This removable housing covers the electrics at the rear of a driverless vehicle, indoors among dust, and carries the controls that people press or strike; 120 are made a year. Measured from the bottom middle of the wall behind it, seen from outside, it fits over a chassis 1,336 mm wide and 338 mm high with M5 threads 18 mm out from the wall, at ±210 and ±620 mm along the top and at 50 and 290 mm up each end. The electrics reach 87 mm out, lifting eyes begin at 121 mm, and the body is 1,350 mm wide. Controls with 22 mm necks belong on top at -500, 0, 425 and 500 mm, 50 mm out, and on the face at ±30 and ±90 mm, 240 mm up; a sounder of 134 x 96 mm sits behind the face at 438 mm across and 188 mm up.

The whole housing should come off in one piece for service, so face, top and both ends are one sheet: 2 mm DC01, laser-cut, folded and powder coated. The back and bottom stay open, because the chassis closes them.

It measures 1,342 x 339 x 100 mm outside, with its lower edge 1 mm up. That leaves 11 mm in front of the tallest unit and stays 21 mm clear of the lifting eyes. Between its ends it is 1,338 mm wide, which gives 1 mm of room at each end of the chassis; the screws then draw the ends in. At 1,340 mm outside it would be just as wide inside as the chassis, with no room for the powder coat and the tolerance of the folds, and wouldn't slip over. In height it needs no such room, because its top lies on the chassis and its lower edge is free.

Eight 5.5 mm holes take the M5 screws, four along the top and two in each end. They all lie near the back edge, so they hold the shell where the chassis is stiff.

Controls, antenna and signal tower all use the same 22.3 mm panel hole. There are four on top and four on the face. The sounder speaks through 104 holes of 5 mm at 10 mm pitch, cut in the same laser run. Some dust can enter there, and through the 2 mm slot that the folds leave along the top of each end. The field is 125 x 75 mm, so it lies wholly in front of the sounder.

The part in CadQuery (millimetres):

```python
"""Rear shell."""

import cadquery as cq

SKIN = 2
PANEL_HOLE = 22.3
CAB_W = 1342  # 1 of room at each end of the chassis
CAB_D = 100
CAB_H = 340
CAB_MID = -50
SHELL_SCREW_Y, SHELL_SCREW_X, SHELL_SCREW_Z = -18, (-620, -210, 210, 620), (50, 290)
GRILLE_X, GRILLE_Z, GRILLE_COUNT, GRILLE_PITCH, GRILLE_D = 438, 188, (13, 8), 10, 5
TOWER_X = 425
BUTTON_X = 500
CONTROLS_X, CONTROLS_Z = {"reset": -90, "mode": -30, "release": 30, "pendant": 90}, 240  # on the rear shell
CLEAR = {3: 3.4, 4: 4.5, 5: 5.5, 6: 6.6, 8: 9, 10: 11, 12: 13.5, 16: 17.5}


def cabinet_shell():
    """Face, top and ends of a cabinet. The origin is the middle of the lower back edge of the wall behind it; the face looks toward -y, and z is up."""
    w, big, ears = CAB_W / 2, 2 * SKIN, SKIN - 0.2

    # face and ends, seen from above
    ends = (
        cq.Workplane("XY", origin=(0, 0, 1))
        .moveTo(-w, 0)
        .lineTo(-w, big - CAB_D)
        .tangentArcPoint((big - w, -CAB_D), relative=False)
        .lineTo(w - big, -CAB_D)
        .tangentArcPoint((w, big - CAB_D), relative=False)
        .lineTo(w, 0)
        .lineTo(w - SKIN, 0)
        .lineTo(w - SKIN, big - CAB_D)
        .tangentArcPoint((w - big, SKIN - CAB_D), relative=False)
        .lineTo(big - w, SKIN - CAB_D)
        .tangentArcPoint((SKIN - w, big - CAB_D), relative=False)
        .lineTo(SKIN - w, 0)
        .close()
        .extrude(CAB_H - big - 1)
    )

    # face and top, seen from the end
    top = (
        cq.Workplane("YZ")
        .moveTo(SKIN - CAB_D, 1)
        .lineTo(-CAB_D, 1)
        .lineTo(-CAB_D, CAB_H - big)
        .tangentArcPoint((big - CAB_D, CAB_H), relative=False)
        .lineTo(0, CAB_H)
        .lineTo(0, CAB_H - SKIN)
        .lineTo(big - CAB_D, CAB_H - SKIN)
        .tangentArcPoint((SKIN - CAB_D, CAB_H - big), relative=False)
        .close()
        .extrude(w - big, both=True)
    )

    # the top reaches past its bend, over the ends
    top_ears = cq.Workplane("XY", origin=(0, (big - CAB_D) / 2, CAB_H - SKIN)).box(
        2 * (w - big + ears), CAB_D - big, SKIN, centered=(True, True, False)
    )

    return (
        ends.union(top)
        .union(top_ears)
        .copyWorkplane(cq.Workplane("YZ", origin=(w, 0, 0)))
        .pushPoints([(SHELL_SCREW_Y, z) for z in SHELL_SCREW_Z])
        .hole(CLEAR[5], CAB_W)
        .copyWorkplane(cq.Workplane("XY", origin=(0, 0, CAB_H)))
        .pushPoints([(x, SHELL_SCREW_Y) for x in SHELL_SCREW_X])
        .hole(CLEAR[5], SKIN)
        .copyWorkplane(cq.Workplane("XY", origin=(0, 0, CAB_H)))
        .pushPoints([(x, CAB_MID) for x in (-BUTTON_X, TOWER_X, BUTTON_X)])
        .hole(PANEL_HOLE, SKIN)
        .copyWorkplane(cq.Workplane("XZ", origin=(GRILLE_X, -CAB_D, GRILLE_Z)))
        .rarray(GRILLE_PITCH, GRILLE_PITCH, *GRILLE_COUNT)
        .hole(GRILLE_D, SKIN)
    )


result = (
    cabinet_shell()
    .copyWorkplane(cq.Workplane("XY", origin=(0, 0, CAB_H)))
    .pushPoints([(0, CAB_MID)])
    .hole(PANEL_HOLE, SKIN)  # the antenna
    .copyWorkplane(cq.Workplane("XZ", origin=(0, -CAB_D, 0)))
    .pushPoints([(x, CONTROLS_Z) for x in CONTROLS_X.values()])
    .hole(PANEL_HOLE, SKIN)
)
```
